Food on a small round grill lies on eight parallel bars, and this is the longest size, used on both sides of the middle. Each grill has two, so 20,000 are needed a year. The bars lie across the top of a ring of 3 mm stainless wire, 114 mm in outside diameter, and are welded to it at both ends. This one runs 6.25 mm from the ring's centre, and its neighbours are 12.5 mm away on either side. Its ends must not stand out past the ring. The food weighs up to 1 kg and rests on at least two bars, so one carries 5 N at its middle. It touches food, sits in air at 300 °C and is washed often.

Contact with food, heat and washing point to stainless 304, which also welds well to the ring. Straight wire, cut to length, needs no other shaping.

The diameter is 2.5 mm. The span between the ring's centrelines is 110 mm, so 5 N in the middle gives 5 × 110 / 4 = 138 N·mm. The wire's section modulus is 1.53 mm³ and the stress 90 MPa, which leaves room for the strength lost at 300 °C. It also leaves 10 mm gaps between bars, small enough for the food.

At 6.25 mm from the centre the ring is 113.3 mm across outside. I cut the rod to 112 mm. Each end then passes the ring wire's centreline by about 0.85 mm, enough for the resistance weld, and stays 0.7 mm inside the ring's outer edge.

CAD program (CadQuery, mm):

```python
"""Grate rod A, along Y. The origin is the rod's own middle, not the ring's centre."""

from math import sqrt
import cadquery as cq

GRATE_D = 114
ROD_WIRE = 2.5
ROD_PITCH = 12.5
RODS = 8
ROD_PLACES = [(k + 0.5) * ROD_PITCH for k in range(RODS // 2)]
ROD_LENGTHS = [round(2 * sqrt((GRATE_D / 2) ** 2 - x**2)) - 1 for x in ROD_PLACES]


def make_grate_rod(k):
    return cq.Workplane("XZ").circle(ROD_WIRE / 2).extrude(ROD_LENGTHS[k] / 2, both=True)


result = make_grate_rod(0)
```
